Each wheel of a tracked robot sits on the end of a live axle, and something must keep it at its distance from the bearing. Take the bearing's outer face as datum. The back of the wheel's web belongs 26 mm outside it. The axle between them is 20 mm thick. The bearing is a 6004: its inner ring turns with the axle and ends at a diameter of 27; everything further out stands still. An M8 bolt in the axle's end draws wheel, part and inner ring together with about 11 kN.

It turns with the wheel and sits in mud and water. With 28 in a robot we need 1,120 a year, so it should be quick to make.

Only length and squareness matter here, and a turned ring gives both in one chucking before it is parted off. It is 26 mm long, with a bore of 20.1 that slides over the axle.

The outside is 26 mm. That stays half a millimetre inside the edge of the turning ring, so the spacer never rubs on the bearing's seal. At the ends, inside their broken edges, the bolt's 11 kN bears on 170 mm², or 65 MPa, which plain S235 takes easily. Zinc plating keeps rust off. Edges are broken by 0.3 mm so that no burr holds the faces apart.

The model, in FreeCAD:

```python
"""Wheel spacer."""

import FreeCAD as App
import Part
from FreeCAD import Vector

HUB_LENGTH = 80
WHEEL_WEB = 66
WHEEL_BEARING = (20, 42, 12)


def section(*points):
    """Half section of a turned piece from (r, z) corners; a third number chamfers that corner."""
    path = []
    for k, point in enumerate(points):
        here = Vector(point[0], 0, point[1])
        if len(point) > 2:
            for r, z, *_ in (points[k - 1], points[(k + 1) % len(points)]):
                path.append(here + (Vector(r, 0, z) - here).normalize() * point[2])
        else:
            path.append(here)
    return Part.Face(Part.makePolygon(path + path[:1]))


def tube(outer, bore, z0, z1, edge=0.3):
    return section((bore / 2, z0, edge), (outer / 2, z0, edge), (outer / 2, z1, edge), (bore / 2, z1, edge))


spacer = tube(26, WHEEL_BEARING[0] + 0.1, 0, WHEEL_WEB - HUB_LENGTH / 2).revolve(
    Vector(0, 0, 0), Vector(0, 0, 1), 360
)

result = spacer
Part.show(result)
```
